- One of two arms that lift a furnace door; 3,000 a year. Both are alike.
- Datum: the fixed pivot. The arm swings from 36° below level, toward the door, to 26.5° above.
- Pivots: 7.95 mm bronze journals, at the datum and at the door, 150 mm away.
- Spring: its post stands on an M5 stud 45 mm behind the pivot. The hook pulls 86 N, 16.3 mm off the arm's outer face and nearly along the arm when shut.
- Stop: a fixed 9.5 mm post, 24.7 mm behind the pivot and 28.8 mm below it, must end the swing.
- Door switch, right side: its shaft is 70 mm from the pivot, to the rear, 18° above level. Its 20 mm arm points at the pivot and has a 10 mm roller. It must turn 15° within the first 8° of swing, then stay pressed.
- Warm, dry air.

The spring's offset decides the thickness. With 3 mm sheet, 84 N along the arm acts 17.8 mm from its middle. Across the pivot hole, 12 mm of width remains, and the bending stress is 84 x 17.8 / 18 = 83 MPa. At 1.5 mm it would be about 318 MPa, above the yield of stainless 304, roughly 210 MPa.

The arm is a flat laser blank, 20 mm wide with round ends. Half that width puts its lower edge on the stop post at 26.5°. The two pivot holes are cut small and finished to 8 mm for the journals; the stud's hole is 5 mm.

The tail's round end starts to push the roller after about 1° and has turned the switch 15° after 7.3°. The tail then swings on some 29° past the roller. An 8 mm wide cam at the same outer radius, 55 mm, runs on for 32° and keeps the switch pressed.

The model, in CadQuery:

```python
"""Lever. The origin is the fixed pivot; x runs to the door's pivot, and y points down in the furnace."""

import math

import cadquery as cq

LINK_L, LINK_W, LINK_T, TAIL, CAM_W, CAM_ARC = 150, 20, 3, 45, 8, 32
JOURNAL = 8


def polar(r, angle):
    a = math.radians(angle)
    return (r * math.cos(a), r * math.sin(a))


end_r = LINK_W / 2
cam_out = TAIL + end_r
cam_in = cam_out - CAM_W
cam_end = 180 + CAM_ARC

# where the cam's inner arc leaves the round end of the tail
root_angle = 180 + math.degrees(math.acos((cam_in**2 + TAIL**2 - end_r**2) / (2 * TAIL * cam_in)))

# middle of the cam's round tip
tip_x, tip_y = polar(cam_out - CAM_W / 2, cam_end)
dx, dy = polar(CAM_W / 2, cam_end + 90)

# the tail forces the door switch open, and this cam keeps it so
result = (
    cq.Workplane("XY")
    .moveTo(-TAIL, end_r)
    .lineTo(LINK_L, end_r)
    .threePointArc((LINK_L + end_r, 0), (LINK_L, -end_r))
    .lineTo(-TAIL, -end_r)
    .tangentArcPoint(polar(cam_in, root_angle), relative=False)
    .threePointArc(polar(cam_in, (root_angle + cam_end) / 2), polar(cam_in, cam_end))
    .threePointArc((tip_x + dx, tip_y + dy), polar(cam_out, cam_end))
    .threePointArc(polar(cam_out, 180 + CAM_ARC / 2), (-cam_out, 0))
    .threePointArc((-TAIL - end_r * math.sqrt(0.5), end_r * math.sqrt(0.5)), (-TAIL, end_r))
    .close()
    .extrude(LINK_T)
    .faces(">Z")
    .workplane(origin=(0, 0, LINK_T))
    .pushPoints([(0, 0), (LINK_L, 0)])
    .hole(JOURNAL)
    .faces(">Z")
    .workplane(origin=(0, 0, LINK_T))
    .pushPoints([(-TAIL, 0)])
    .hole(5)
)
```
